Service staff set a monitor's rear adjusters by hand, with five of these on each set, or 100,000 a year. Each fits a 6 mm potentiometer shaft with a flat that leaves 4.5 mm of its thickness and runs 7 mm back from the end. The shaft ends 12.5 mm above the panel. At its foot is a nut, 10 mm across flats and 2 mm high, which should be hidden. The shafts stand 25 mm apart in a row, and fingers need room between them.

The shaft turns 300° between stops of its own, with its flat facing up at mid-travel, and the setting must be readable. The part is pushed on by hand at the end of assembly and must stay on without a screw or glue.

At 100,000 a year a one-piece ABS moulding is the cheap answer, and its grip has to come from its shape. The hub's bore is 6.2 mm, with three small ribs that the 6 mm shaft crushes by about 0.1 mm each. They take up the tolerance and hold the knob on. A flat in the bore turns the shaft and fixes the knob's position. The hub is 6.5 mm long and stays within the shaft's 7 mm flat.

Outside, the knob is 16 mm across at the rim, which leaves 9 mm between neighbours for the fingers. Seen square on, it hides the nut, which is 11.5 mm over its corners. The rim ends 1 mm above the panel and doesn't rub. With a skirt 2 mm shorter, the whole 2 mm height of the nut could be seen from the side. As it is, the nut shows only from within about 25° of the panel's face, and its corners clear the skirt by 0.5 mm.

Skirt and top are 1.7 and 2 mm thick, with the space round the hub left hollow to avoid sink marks. Behind the bore's flat, though, a round hub would be a solid 3 mm thick, and the top would sink there. So the hub's outside has a flat on that side too, 2.9 mm from the axis, which leaves a wall of 1.4 mm. A groove 1 mm wide in the top, on the flat's side, shows the setting. Its middle is 4.5 mm from the axis, and it stands upright at mid-travel, as staff expect of a pointer. Opposite the flat it would point down there, and a setting past the middle could pass for a low one.

CAD program (OpenSCAD, mm):

```openscad
// Knob. For a 6 mm D shaft, whose end is at z = 0.

$fn = 96;
eps = 0.01;

DRAFT = 0.6;
SLOPE = tan(DRAFT);
// crush ribs of the push-on sockets: radius, and what a stem takes off them
RIB = 0.3;
GRIP = 0.2;
SOCKET_PLAY = 0.2;
POT_SHAFT = 6;

bore = (POT_SHAFT + SOCKET_PLAY) / 2;
depth = 6.5;  // of the socket, and height of the hub around it

side = 2;  // draft of the outside, in degrees
top = 8 - 13.5 * tan(side);
fillet = 1;

// Ribs along a socket's wall that grip a stem of that size.
module crush_ribs(across, angles) {
    r = (across - GRIP) / 2 + RIB;
    for (a = angles)
        translate([r * cos(a), r * sin(a)])
            circle(r = RIB);
}

module socket() {
    low = depth + eps;
    difference() {
        rotate_extrude()
            polygon([[0, 0], [bore, 0], [bore + low * SLOPE, -low], [0, -low]]);
        translate([0, 0, -low - eps])
            linear_extrude(low + 2 * eps) {
                translate([0, 4.5])
                    square(POT_SHAFT, center = true);
                crush_ribs(POT_SHAFT, [180, 270, 0]);
            }
    }
}

module body() {
    // centre of the fillet around the top
    x = top + fillet * tan(side) - fillet / cos(side);
    z = 2 - fillet;
    rotate_extrude()
        polygon(concat(
            [[0, 2]],
            [for (a = [90:-4:side]) [x + fillet * cos(a), z + fillet * sin(a)]],
            [
                [8, -11.5], [6.3, -11.5],
                [5.9, 0], [4.5, 0], [4.3, -depth], [0, -depth],
            ]
        ));
}

module hub_flat() {
    low = depth + eps;
    rotate([90, 0, 90])
        linear_extrude(7, center = true)
            polygon([[2.9, 0], [2.9 - low * SLOPE, -low], [4.6, -low], [4.6, 0]]);
}

module knob() {
    difference() {
        body();
        socket();
        hub_flat();  // flat on the hub's outside, against a sink mark
        translate([0, 4.5, 2])
            cube([1, 4, 0.8], center = true);  // pointer, on the flat's side
    }
}

knob();
```
